We need lagging for one end wall of a cast glue tank at 200 °C. Looking at the wall, the datum is its lower right corner, and sizes across run to the left. It is 200 mm wide, and the cabinet's top plate crosses it 184 mm up.

A machined pad stands 12 mm out of the wall, from 3 to 125 mm across and from the bottom to 78 mm up. A hot metal block is bolted to the pad afterwards. The block reaches up to 103 mm, so above the pad there is a 12 mm gap between block and wall. The lagging must not hold the block off its pad, since glue seals lie there. It goes on before the block and can't be reached later. 100 tanks a year.

The gap behind the block sets the thickness: 12 mm fills it and doesn't lift the block off its seals. Aramid felt bears 250 °C and gives a little where the cast wall isn't true. It is stuck on with silicone adhesive, because nobody can tighten a fastener there later.

The piece is 200 mm wide and 180 mm high, which leaves 4 mm under the top plate. One corner is cut away for the pad, 126 mm across and 79 mm up, so there is 1 mm of room at the pad's side and top. The cut runs right to the edge. Otherwise a strip only 2 mm wide would hang beside the pad and tear off.

The L shape comes off a steel-rule die in one stroke.

CAD program (CadQuery, mm):

```python
"""Wall insulation. On the tank's wall above and beside the pad for the hot block, which is MANIFOLD here.

Drawn where it sits in the cabinet: the wall's lower right corner is at x 245, y 75, z 222. Across (to the left) is +y, up is +z, and out of the wall is -x.
"""

import cadquery as cq

CEILING = 406


class TANK:  # 5 litres
    x = (245, 425)
    y = (75, 275)
    z = (222, 440)
    parting = 300
    pad = 233


class MANIFOLD:
    y = (82, 196)


thickness = TANK.x[0] - TANK.pad
corner = (TANK.pad, TANK.y[0], TANK.z[0])

panel = cq.Workplane("XY", origin=corner).box(
    thickness, TANK.y[1] - TANK.y[0], CEILING - 4 - TANK.z[0], centered=False
)
opening = cq.Workplane("XY", origin=corner).box(
    thickness, MANIFOLD.y[1] + 5 - TANK.y[0], TANK.parting + 1 - TANK.z[0], centered=False
)

result = panel.cut(opening)
```
